The outer segment of a finger for a child's prosthetic hand, also used on the thumb. Datum: its pivot on the first segment, finger pointing forward.

- The first segment ends in a tongue 4.5 mm thick. Its square upper corner and its palm edge, both 5.5 mm from the pivot, must find a stop at 0 and at 90°. On the ring finger this segment widens to 10 mm from 5.8 mm behind the pivot, and the fork must swing clear of it.
- The pivot is an M3 × 12 button-head screw with a locking nut 4 mm high. Neighbouring fingers are 15 mm apart with the same screws, which must pass each other.
- A studded rubber thimble with a round 12 mm bore, 25 mm long, covers the tip. It must stay on, yet come off by hand.
- A closing cord arrives 3.7 mm below the pivot (on the thumb it comes free from the hand) and a return elastic 3.7 mm above. Both end here in 3.2 mm knots that can be retied. The cord's lever must be shorter than the knuckle's, which is 4.4 mm when straight.
- The tip must reach toward the palm, within 40 mm of the pivot.
- Cord pull up to 45 N; 8 N forward on the tip.
- Four per hand: 160 a year.

The body is 10 mm wide with a 4.9 mm slot, so each cheek is 2.55 mm thick. The slot's floor, 5.5 mm from the pivot, stops the tongue at both ends of its travel. Screw head and nut are each sunk 1.25 mm. The screw's end then stands out 3.25 mm and the next finger's head 0.4 mm, inside a 5 mm gap.

Beyond a 12.5 mm shank the tip hooks 27° toward the palm and becomes an oval peg, 14.2 × 10.8 mm. Its girth stretches the 12 mm bore by about 5%, so the thimble grips without glue and the oval keeps it from turning.

Both knots sit in a pocket under the thimble, so peeling it off bares them. The cord's hole lies 2.7 mm below the pivot, which gives a lever of about 3.2 mm with the joint straight. As the joint bends, the cord moves away from the pivot: the lever is about 6 mm at 90° and averages 4.9 mm. The knuckle's grows likewise and averages 5.9 mm, so it stays the longer. The elastic runs in a groove along the back.

It is printed in PLA on its flat back, with support under the peg. The pivot is drilled through both cheeks at once, which keeps them in line.

CAD program (CadQuery, mm):

```python
"""Fingertip."""

from math import asin, cos, radians, sin, tan
import cadquery as cq

PIVOT_HOLE = 3.2
NUT_POCKET = 5.8  # across flats
PASSAGE = 1.8  # for cord and elastic
LEAD_IN = 0.4
FINGER_WIDTH = 10
FINGER_DEPTH = 11
NOSE = FINGER_DEPTH / 2  # from a pivot to the end of its tongue and to the floor of its slot
TONGUE = 4.5
SLOT = TONGUE + 0.4
HEEL = 6.5  # palm corner of the fork
SHEAVE = 2.8  # radius that the elastic turns on
CORD_OFFSET = SHEAVE + PASSAGE / 2
TIP_CORD = 2.7  # the cord's passage below the fingertip's axis: its lever is shorter than at the knuckle, so the knuckle closes first however the hand is turned
HEAD_RECESS, HEAD_SINK, NUT_SINK = 6.1, 1.25, 1.25  # so that the screws of two fingers pass each other
SHANK = 12.5  # middle joint to thimble
HOOK = 27
BACK_GROOVE = 1  # ends so far short of the thimble
ELASTIC_DIP = 2.4  # elastic's passage above the axis of the peg
KNOT_POCKET = (4, 8.5, 4)  # from, to and width, under the thimble
THIMBLE_LENGTH = 25
THIMBLE_OVAL = 0.76
PEG_RADIUS = 7.1
THIMBLE_BULB = 7.9
STUD = 0.5
THIMBLE_DOME = THIMBLE_LENGTH - STUD - THIMBLE_BULB


def nut_pocket(depth):
    """A hexagon sunk into the far side of the finger, with a lead-in."""
    face = cq.Workplane("XZ", origin=(0, FINGER_WIDTH / 2, 0))
    pocket = face.polygon(6, NUT_POCKET / cos(radians(30))).extrude(depth)
    lead_in = face.polygon(6, (NUT_POCKET + 0.6) / cos(radians(30))).extrude(LEAD_IN, taper=45)
    return pocket.union(lead_in)


def slot_mouth():
    """The lead-in of a slot that opens toward +x, one nose from its pivot, and those of the pivot hole in its two walls."""
    outer = SLOT / 2 + 2 * LEAD_IN
    inner = outer - 4 * LEAD_IN / tan(radians(60))
    mouth = (
        cq.Workplane("XY")
        .polyline([
            (NOSE + LEAD_IN, -outer),
            (NOSE + LEAD_IN, outer),
            (NOSE - 3 * LEAD_IN, inner),
            (NOSE - 3 * LEAD_IN, -inner),
        ])
        .close()
        .extrude(NOSE + 1, both=True)
    )
    low, high = SLOT / 2 - LEAD_IN - 0.1, SLOT / 2 + LEAD_IN + 0.1
    cone = (
        cq.Workplane("XY")
        .polyline([
            (0, low),
            (PIVOT_HOLE / 2 + 2 * LEAD_IN + 0.1, low),
            (PIVOT_HOLE / 2 - 0.1, high),
            (0, high),
        ])
        .close()
        .revolve(360, (0, 0), (0, 1))
    )
    return mouth.union(cone).union(cone.mirror("XZ"))


def peg_place(shank):
    """The mouth of a thimble on its fingertip, with z toward the tip and x toward the back."""
    return cq.Plane(
        origin=(-shank, 0, 0),
        xDir=(-sin(radians(HOOK)), 0, cos(radians(HOOK))),
        normal=(-cos(radians(HOOK)), 0, -sin(radians(HOOK))),
    )


def oval_peg():
    top = PEG_RADIUS - 0.5  # flat end, above the centre of the dome
    angle = asin(top / PEG_RADIUS)
    peg = (
        cq.Workplane("XZ")
        .moveTo(0, 0)
        .lineTo(PEG_RADIUS, 0)
        .lineTo(PEG_RADIUS, THIMBLE_DOME)
        .threePointArc(
            (PEG_RADIUS * cos(angle / 2), THIMBLE_DOME + PEG_RADIUS * sin(angle / 2)),
            (PEG_RADIUS * cos(angle), THIMBLE_DOME + top),
        )
        .lineTo(0, THIMBLE_DOME + top)
        .close()
        .revolve(360, (0, 0), (0, 1))
    )
    oval = cq.Matrix([[1, 0, 0, 0], [0, THIMBLE_OVAL, 0, 0], [0, 0, 1, 0]])
    return peg.val().transformGeometry(oval)


shank = SHANK

mitre, place = NOSE * tan(radians(HOOK)), peg_place(shank)
start, end, width = KNOT_POCKET
peg, pocket, mouth = oval_peg(), nut_pocket(NUT_SINK), slot_mouth()

tip = (
    cq.Workplane("XZ")
    .polyline([(NOSE, -NOSE), (NOSE, NOSE), (-shank - mitre, NOSE), (-shank + mitre, -NOSE)])
    .close()
    .extrude(FINGER_WIDTH / 2, both=True)
    .edges("|Y").edges(">X").edges("<Z")
    .fillet(HEEL)
)
tip = (
    tip.faces("|Y")
    .edges()
    .filter(lambda edge: edge.Center().x > -shank + 1)
    .chamfer(2 * LEAD_IN)
)

# thimble's peg, with the knot pocket and the elastic's passage
tip = tip.union(cq.Workplane(obj=peg.moved(place.location)))
tip = tip.cut(
    cq.Workplane(place)
    .transformed(offset=(-CORD_OFFSET - 0.5, 0, start))
    .box(2 * PEG_RADIUS, width, end - start, centered=(False, True, False))
)
tip = tip.cut(
    cq.Workplane(place)
    .center(ELASTIC_DIP, 0)
    .circle(PASSAGE / 2)
    .extrude(start + 1, both=True)
)

# flat back
tip = tip.cut(
    cq.Workplane("XY", origin=(0, 0, NOSE))
    .box(4 * THIMBLE_LENGTH, 4 * FINGER_WIDTH, THIMBLE_LENGTH, centered=(True, True, False))
)

# fork
tip = tip.cut(cq.Workplane("XY").box(FINGER_DEPTH, SLOT, 2 * FINGER_DEPTH))
tip = tip.cut(mouth)

# back groove and the cord's passage
tip = tip.cut(
    cq.Workplane("XY", origin=(BACK_GROOVE - shank, 0, SHEAVE))
    .box(shank - BACK_GROOVE, PASSAGE + 0.2, NOSE, centered=(False, True, False))
)
tip = tip.cut(
    cq.Workplane("YZ")
    .center(0, -TIP_CORD)
    .circle(PASSAGE / 2)
    .extrude(shank + start, both=True)
)

# pivot screw and its nut
tip = (
    tip.copyWorkplane(cq.Workplane("XZ", origin=(0, -FINGER_WIDTH / 2, 0)))
    .cboreHole(PIVOT_HOLE, HEAD_RECESS, HEAD_SINK, FINGER_WIDTH)
)
tip = tip.cut(pocket)

result = tip
```
